The white frame round a toy robot's face holds window, camera and microphones in register, and ties the face to the head. From the face's centre (mm, d is depth from the front), the window is a near-black rounded square, 98.7 x 87.7, with holes for the lens and the microphones, and needs a seat 1.6 deep. The display's front lies at d 3.2, with 70.1 x 52.6 visible in the middle. A camera 8.5 square with a 3 mm lens sits at (0, 38.2), and rubber boots of 6.4 for microphones at (±33, 37), all behind d 3.2 but the lens, which reaches forward to d 0.3. A carrier plate at d 11.5 takes 2 mm screws at (±44, ±14). Four more 2 mm screws at (±43.5, ±22) go through to the head's shells, and no head may show. A trim ring, 107.7 x 96.3 outside and 1.25 thick, lies behind at d 7.55 to 9.45, where the head's outline is 108 x 96.6. Expect falls from a desk. 30,000 a year.

The window covers its whole 99 x 88 seat but for the lens and the microphones' holes, so that is where I put the screws. Four cups open to the front under it; their seats lie at d 9.9, and the heads vanish when the window goes on.

The part is one PC-ABS moulding, since it takes the first knock on the face. Outside it grows from 3.2 inset at the front to the full 108 x 96.6 at d 7.5, a soft edge for children. A spigot behind carries the trim ring with 0.1 of play.

The window rests on a ledge 1.6 thick, which puts its back at d 3.2, where the display starts. The opening is 71.6 x 54.1, 0.75 larger all round than the visible area. At the lower edge a pocket 0.4 deeper leaves room for the window's gate mark.

Two ribs 8.7 apart locate the camera. The boots press into 6.1 bores, so they hold without glue. Four posts reach back to the carrier.

CAD program (CadQuery, mm):

```python
"""Bezel."""

import math
import cadquery as cq

THIN = 1.6
DRAFT = 0.6
SEAM = 0.1
PILOT, CLEAR, BOSS, HEAD_ROOM = 1.6, 2.3, 4.2, 4.3  # for 2 mm thread-forming screws
BLEND, RIB_BLEND = 0.8, 0.5  # radii in the inside corners of walls, and at the roots of ribs and posts
GATE_ROOM = 0.5  # for a gate's vestige, where another piece lies against that face
HEAD_A, HEAD_B, HEAD_N = 54, 48.3, (3.65, 4.1)  # half width, half height, fullness above and below
WINDOW_A, WINDOW_B, WINDOW_T, TAPE = 49.5, 44, 1.5, 0.1
BEZEL_ROWS = [(0, 3.2), (0.7, 1.9), (2.2, 0.85), (4.5, 0.25), (7.5, 0)]  # depth, inset
BAND_DEPTH = (7.55, 9.45)
BAND_T = 1.4
LEDGE, WINDOW_GATE = WINDOW_T + TAPE + THIN, 14
CAMERA_AT, CAMERA_W, LENS_D, MICS, MIC_PORT = (0, 38.2), 8.5, 3, [(-33, 37), (33, 37)], 1.2
BOOT_D = 6.4
DISPLAY_V = -1
ACTIVE = (70.1, 52.6)
PLATE_DEPTH, BEZEL_SCREWS = (11.5, 13.1), [(x, v) for x in (-44, 44) for v in (-14, 14)]
FACE_SCREWS = [(x, v) for v in (-22, 22) for x in (-43.5, 43.5)]
FACE_SEAT = 9.9


def lean(height):
    return abs(height) * math.tan(math.radians(DRAFT))


def bosses(spots, root, tip, d):
    """Round posts or cores, d across at the tip and wider toward the root."""
    post = cq.Solid.makeCone(d / 2 + lean(tip - root), d / 2, abs(tip - root), dir=cq.Vector(0, 0, tip - root))
    return cq.Workplane(obj=cq.Compound.makeCompound([post.moved(cq.Location(cq.Vector(x, y, root))) for x, y in spots]))


def rods(spots, start, end, d):
    return cq.Workplane(origin=(0, 0, start)).pushPoints(spots).circle(d / 2).extrude(end - start)


def pilots(spots, mouth, floor, d=PILOT):
    """Cored holes for thread-forming screws, d across at the mouth."""
    return bosses(spots, mouth, floor, d - 2 * lean(floor - mouth))


def blended(posts, root, r=RIB_BLEND):
    """Walls, ribs or posts that stand on one level, with a radius at their roots."""
    floor = cq.Workplane(origin=(0, 0, root - 1)).box(2 * HEAD_A, 2 * HEAD_B, 1, centered=(True, True, False))
    whole = floor.union(posts)
    return whole.edges("%CIRCLE").filter(lambda e: abs(e.Center().z - root) < 0.01).fillet(r).cut(floor)


def smooth(fine, count, ways):
    """A spline through evenly spaced points of a finely stepped line."""
    run = [0]
    for a, b in zip(fine, fine[1:]):
        run.append(run[-1] + (b - a).Length)
    points, i = [fine[0]], 0
    for k in range(1, count):
        s = run[-1] * k / count
        while run[i + 1] <= s:
            i += 1
        points.append(fine[i] + (fine[i + 1] - fine[i]) * ((s - run[i]) / (run[i + 1] - run[i])))
    points.append(fine[-1])
    tangents = [cq.Vector(*w) * (run[-1] / count) for w in ways]
    return cq.Edge.makeSpline(points, tangents=tangents, parameters=list(range(count + 1)), scale=False)


def even(rows, count=9):
    """Rows at even steps, on curves that pass through the given ones and never overshoot them."""
    steps = [math.dist(a, b) for a, b in zip(rows, rows[1:])]
    rates = [[(v - u) / h for u, v in zip(a, b)] for a, b, h in zip(rows, rows[1:], steps)]
    slopes = [rates[0], *([2 * p * q / (p + q) if p * q > 0 else 0 for p, q in zip(a, b)] for a, b in zip(rates, rates[1:])), rates[-1]]
    out = []
    for i in range(count):
        s, k = i * sum(steps) / (count - 1), 0
        while k < len(steps) - 1 and s > steps[k]:
            s, k = s - steps[k], k + 1
        t, h = s / steps[k], steps[k]
        out.append([(1 + 2 * t) * (1 - t) ** 2 * a + t * (1 - t) ** 2 * h * p + t * t * (3 - 2 * t) * b + t * t * (t - 1) * h * q
                    for a, b, p, q in zip(rows[k], rows[k + 1], slopes[k], slopes[k + 1])])
    return out


def full(a, b, n, degrees):
    """The point of a superellipse in that direction."""
    c, s = math.cos(math.radians(degrees)), math.sin(math.radians(degrees))
    r = (abs(c / a) ** n + abs(s / b) ** n) ** (-1 / n)
    return r * c, r * s


def face_outline(a, b, depth, n=HEAD_N):
    """The head's rounded square."""
    edges = []
    for way, power in zip((1, -1), n):
        fine = [cq.Vector(u, way * v, depth) for u, v in (full(a, b, power, k / 2) for k in range(361))]
        edges.append(smooth(fine, 16, ((0, way, 0), (0, -way, 0))))
    return cq.Wire.assembleEdges(edges)


def face_prism(inset, front, back, a=HEAD_A, b=HEAD_B):
    outline = face_outline(a - inset, b - inset, front)
    return cq.Workplane(obj=cq.Solid.extrudeLinear(outline, [], cq.Vector(0, 0, back - front)))


bezel = cq.Workplane(obj=cq.Solid.makeLoft([face_outline(HEAD_A - inset, HEAD_B - inset, depth) for depth, inset in even(BEZEL_ROWS, 7)]))
bezel = bezel.union(face_prism(BAND_T + SEAM, BEZEL_ROWS[-1][0], BAND_DEPTH[1] - SEAM))
cavity = cq.Solid.makeLoft([face_outline(HEAD_A - inset, HEAD_B - inset, depth) for depth, inset in ((LEDGE, 2.7), (11, 2.55))], True)
bezel = bezel.cut(cq.Workplane(obj=cavity).faces("<Z").edges().fillet(BLEND))
bezel = bezel.cut(face_prism(0, -1, WINDOW_T + TAPE, WINDOW_A, WINDOW_B))

# behind the window
gate = cq.Workplane(origin=(0, -HEAD_B, 0)).box(WINDOW_GATE + 2, HEAD_B + 2.5 - WINDOW_B, LEDGE, centered=(True, False, False))
bezel = bezel.cut(face_prism(0, 0, WINDOW_T + GATE_ROOM, WINDOW_A, WINDOW_B).intersect(gate))

bezel = bezel.union(blended(bosses(BEZEL_SCREWS, LEDGE, PLATE_DEPTH[0], BOSS), LEDGE))
bezel = bezel.union(blended(bosses(MICS, LEDGE, LEDGE + 2.8, BOOT_D + 2), LEDGE))
bezel = bezel.union(
    cq.Workplane(origin=(0, 0, LEDGE))
    .pushPoints([(CAMERA_AT[0] + s * (CAMERA_W / 2 + 0.7), CAMERA_AT[1]) for s in (-1, 1)])
    .rect(1.2 + 2 * lean(2.8), CAMERA_W + 2 * lean(2.8))
    .extrude(2.8, taper=DRAFT)
)
bezel = bezel.cut(pilots(BEZEL_SCREWS, PLATE_DEPTH[0], LEDGE + 1)).cut(rods(MICS, LEDGE, LEDGE + 3, BOOT_D - 0.3))

bezel = bezel.union(blended(bosses(FACE_SCREWS, LEDGE, PLATE_DEPTH[0], HEAD_ROOM + 2.2), LEDGE))
bezel = bezel.cut(bosses(FACE_SCREWS, 0, FACE_SEAT, HEAD_ROOM)).cut(rods(FACE_SCREWS, 0, PLATE_DEPTH[0], CLEAR))

bezel = bezel.cut(rods(MICS, 0, LEDGE, MIC_PORT + 0.4)).cut(rods([CAMERA_AT], 0, LEDGE, LENS_D + 0.2))
bezel = bezel.cut(
    cq.Workplane(origin=(0, DISPLAY_V + 1, 0))
    .rect(ACTIVE[0] + 1.5, ACTIVE[1] + 1.5)
    .extrude(LEDGE + 1)
    .edges("|Z")
    .fillet(1)
)

result = bezel
```
